A spacer and stop for the axles of a toy tracked vehicle.

- Fits a cross axle 4.7 mm across with 1.8 mm arms, and turns with it.
- In most places it sits in a gap of 8.2 mm between two flat ABS faces, and must leave the axle a little end play. At least one of them is a beam's, with a counterbore round the axle, 6.2 mm across and 0.8 mm deep, which the bush must not enter.
- Elsewhere it stands at an axle's free end and keeps a piece from sliding off.
- It is pushed along the axle by hand with 25 N at most, and must come off again many times.
- It should resist 4.1 N along the axle, the toy's whole weight (420 g).
- Slow turning, dry, with some dust.
- 800,000 a year: 700,000 black and 100,000 grey.

A closed ring would need a very exact bore to grip without jamming. This one is slit along one side and springs. Its cross bore is 0.2 mm smaller than the axle, so the axle spreads it and the grip depends less on tolerance.

PA6 suits both duties: it bends repeatedly and slides dry against ABS. The slit is 1.1 mm wide. Four flutes round the outside thin the wall so that it can open, and a 0.9 mm web in the middle stays unfluted.

At 7.8 mm long it leaves 0.4 mm of end play in the 8.2 mm gap. The diameter is 7.4 mm, with 0.3 mm chamfers. Draft and chamfers leave end faces 6.6 mm across, which bear on a ring 0.2 mm wide round a beam's 6.2 mm counterbore; a larger chamfer would let the bush sink in. The bore is straight for 2.6 mm to each side of the middle and then widens, which guides the axle in.

Two mould plates part at mid-length and form bore, slit and flutes without slides. The 4.1 N hold is to be tested.

CAD program (CadQuery, mm):

```python
"""Bush. A clip, slit toward +x, that springs onto a cross axle."""

import math
import cadquery as cq

U = 8  # hole pitch
THICK = 7.8  # a piece of one module, along its holes
WIDE = 7.4  # a beam, across its holes
DRAFT = 0.8
AXLE, AXLE_ARM = 4.7, 1.8  # cross axle of the system
BORE_LAND = 2.6  # a cross bore grips this far to each side of its middle, and then widens
LEAD_IN = 0.4
BUSH_SLIT, BUSH_FLUTE = 1.1, 1.2
BUSH_SPRING = 0.2
RIB = 0.9


def lean(high):
    """By how much a drafted wall leans over that height."""
    return abs(high) * math.tan(math.radians(DRAFT))


def cross_section(size, arm):
    """A cross with round ends and filleted inner corners."""
    near = 0.6 * arm
    return (
        cq.Sketch()
        .rect(2 * size, arm)
        .rect(arm, 2 * size)
        .circle(size / 2, mode="i")
        .clean()
        .vertices(cq.selectors.BoxSelector((-near, -near, -1), (near, near, 1)))
        .fillet(0.4)
        .reset()
    )


def hub(d=WIDE, long=THICK):
    """A round boss along z, drafted from its middle."""
    end = d / 2 - 1.6 * lean(long / 2)
    return (
        cq.Workplane("XZ")
        .polyline([(0, -long / 2), (end, -long / 2), (d / 2, 0), (end, long / 2), (0, long / 2)])
        .close()
        .revolve(360, (0, 0, 0), (0, 1, 0))
    )


long = THICK

land = min(BORE_LAND, long / 2 - LEAD_IN)
sections = [
    cross_section(AXLE - BUSH_SPRING + wider, AXLE_ARM + wider).moved(cq.Location(cq.Vector(0, 0, z)))
    for z, wider in ((0, 0), (land, 0), (long / 2, 0.3))
]
bore = cq.Workplane("XY").placeSketch(*sections).loft(ruled=True)

slit = (
    cq.Workplane("XY")
    .center(WIDE / 2, 0)
    .rect(WIDE, BUSH_SLIT)
    .extrude(long / 2, taper=-2 * DRAFT)
)

# flutes leave a wall that can spring
flute = cq.Solid.makeCone(BUSH_FLUTE, BUSH_FLUTE + 2 * lean(long / 2), long / 2)
flutes = (
    cq.Workplane("XY", origin=(0, 0, RIB / 2))
    .polarArray(U / 2, 45, 360, 4)
    .eachpoint(lambda loc: flute.moved(loc), useLocalCoordinates=True)
)

cutter = bore.union(slit).union(flutes).mirror("XY", union=True)

result = hub(WIDE, long).edges("<Z or >Z").chamfer(0.3).cut(cutter)
```
